A subsea tether ends in a small dry can under a vehicle's deck. Please design the can's top, which also hangs it from the deck; 12 are needed a year.

Work from the can's axis and its upper rim, x aft. The can is 96 mm outside and 76 mm in the bore, with four M4 threads at radius 43, at 45 degrees to x. The deck lies flat on top of your part. Its four M6 screws come down at radius 30, on the x and y axes, and it has 10 mm holes over the can's M4 screws. Inside hang a terminal block with M3 feet at x ±20, and a leak probe on an M3 thread at (23, 21).

The sea outside presses with 50 bar by design; inside is air. The hanging weight is about 2 kg, since the tether's pull is taken elsewhere. It must come apart on deck after long immersion.

Nothing may pass through the lid inside its seal, so every thread there is blind. That sets the thickness: a 12 mm flange plus a 10 mm spigot give 22 mm. The M6 hanger threads are 11.5 deep with pilots to 14, which leaves 8 mm of metal. The M3 threads for block and probe come in from below.

As a plate over the 76 bore it sees 1.24 x 5 x (38/22)² = 18 MPa, low for 6061. The hanging weight is negligible beside that.

The spigot is 0.06 under the bore and has a groove for one O-ring of 2 mm cord, squeezed to 1.5. Four M4 clearance holes and two M4 jacking threads lie at radius 43, outside the seal; once the can is off the vehicle, the jacks push the lid off if the ring has stuck. A can that has leaked at depth may hold pressure. At 50 bar that is 5 x π x 38² / 4 = 5700 N on each M4 screw, and one of A4-70 breaks at 8.78 x 700 = 6100 N, so a lid with room to leap could snap them. First slacken the feed socket in the can's floor by one turn: its face seal opens while its thread still holds. Wait until nothing more comes out. Then back the four M4 screws out evenly by 6 mm, and leave them in until the lid has risen that far. The ring is then out of the bore, and M4 x 25 screws still hold by 25 - 12 - 6 = 7 mm. All the stainless screws go in with sealing compound, or they would seize in the aluminium. The lid is turned from bar, drilled in a jig and hard anodised.

The model, in build123d:

```python
"""Termination lid."""

import math
from build123d import *

UP = (0, 0, 1)
DOWN = (0, 0, -1)
AFT = (1, 0, 0)
SIDES = (-1, 1)  # the two ends of a unit
UNDER = (Align.CENTER, Align.CENTER, Align.MAX)


def at(origin, z=UP, x=None):
    """A place with its z axis, which points out of a hole and along a screw toward its head."""
    return Plane(origin, x_dir=x, z_dir=z).location


def polar(r, angle, *z):
    return (r * math.cos(math.radians(angle)), r * math.sin(math.radians(angle)), *z)


def ring_of(count, r, z, out=UP, first=0):
    return [at(polar(r, first + 360 * k / count, z), out) for k in range(count)]


PITCH = {2.5: 0.45, 3: 0.5, 4: 0.7, 5: 0.8, 6: 1, 8: 1.25, 10: 1.5, 12: 1.75, 16: 2, 20: 2.5}
CLEAR = {2.5: 2.9, 3: 3.4, 4: 4.5, 5: 5.5, 6: 6.6, 8: 9, 10: 11, 20: 21}
PLAY = 0.06  # a spigot is this much under its bore
RING_DEPTH, RING_WIDTH = 1.5, 2.8  # gland for a 2 mm O-ring
EARTH_DEPTH = 6.5  # blind M3 threads for the block and the probe
MODULES = {  # length, width, height of a bought unit, which has a foot at each end
    "Motor drive": (62, 56, 26), "Contactor": (40, 40, 34), "Converter": (100, 60, 20), "Lamp dimmer": (100, 60, 26),
    "Telemetry unit": (90, 56, 24), "Compass": (34, 34, 14), "Terminal block": (30, 50, 20), "Leak probe": (16, 16, 64),
}
MODULE_FOOT = 10
TERM_D = 96
TERM_BORE = 76
TERM_LID = 12
TERM_SPIGOT = 10
TERM_BOLT_R = 43
HANGER_DEPTH = 11.5
TERM_BOLTS, TERM_JACKS, TERM_HANGERS = ring_of(4, TERM_BOLT_R, TERM_LID, first=45), ring_of(2, TERM_BOLT_R, TERM_LID), ring_of(4, 30, TERM_LID)
TERMINAL_BLOCK = at((0, 0, -TERM_SPIGOT), DOWN, AFT)
TERM_PROBE = at((23, 21, -TERM_SPIGOT), DOWN)


def module_bolts(name, place=Pos()):
    return [place * Pos(side * (MODULES[name][0] + MODULE_FOOT) / 2, 0, 0) for side in SIDES]


def outline(*corners, plane=Plane.XY):
    """A closed sketch through corners (x, y). A third number rounds that corner or, if negative, chamfers it."""
    area = sum(a[0] * b[1] - a[1] * b[0] for a, b in zip(corners, corners[1:] + corners[:1]))
    with BuildSketch(plane) as s:
        Polygon(*[c[:2] for c in corners[::1 if area > 0 else -1]], align=None)
        for x, y, size in (c for c in corners if len(c) > 2 and c[2]):
            corner = s.vertices().sort_by_distance((x, y))[0]
            fillet(corner, size) if size > 0 else chamfer(corner, -size)
    return s.sketch


def half_section(*corners):
    """The half section of a round piece, as corners (diameter, z)."""
    return outline(*[(c[0] / 2, *c[1:]) for c in corners], plane=Plane.XZ)


def gland(d, root, z, rising=True, width=RING_WIDTH):
    """The corners of an O-ring groove from diameter d to its root, centred on z."""
    a, b = (z - width / 2, z + width / 2)[::1 if rising else -1]
    return (d, a), (root, a), (root, b), (d, b)


def holes(places, d, depth):
    with Locations(*places):
        Cylinder(d / 2, depth, align=UNDER, mode=Mode.SUBTRACT)


def tapped_holes(places, d, depth):
    """Blind threads, with the pilot 2.5 pitches deeper."""
    holes(places, d, depth)
    holes(places, d - PITCH[d], depth + 2.5 * PITCH[d])


spigot = TERM_BORE - PLAY
with BuildPart() as p:
    revolve(half_section((0, TERM_LID), (TERM_D, TERM_LID, -0.5), (TERM_D, 0, -0.5), (spigot, 0), *gland(spigot, TERM_BORE - 2 * RING_DEPTH, -TERM_SPIGOT / 2, False),
                         (spigot, -TERM_SPIGOT, -1), (0, -TERM_SPIGOT)), Axis.Z)
    holes(TERM_BOLTS, CLEAR[4], TERM_LID)
    holes(TERM_JACKS, 4, TERM_LID)
    tapped_holes(TERM_HANGERS, 6, HANGER_DEPTH)
    tapped_holes([*module_bolts("Terminal block", TERMINAL_BLOCK), TERM_PROBE], 3, EARTH_DEPTH)

result = p.part
```
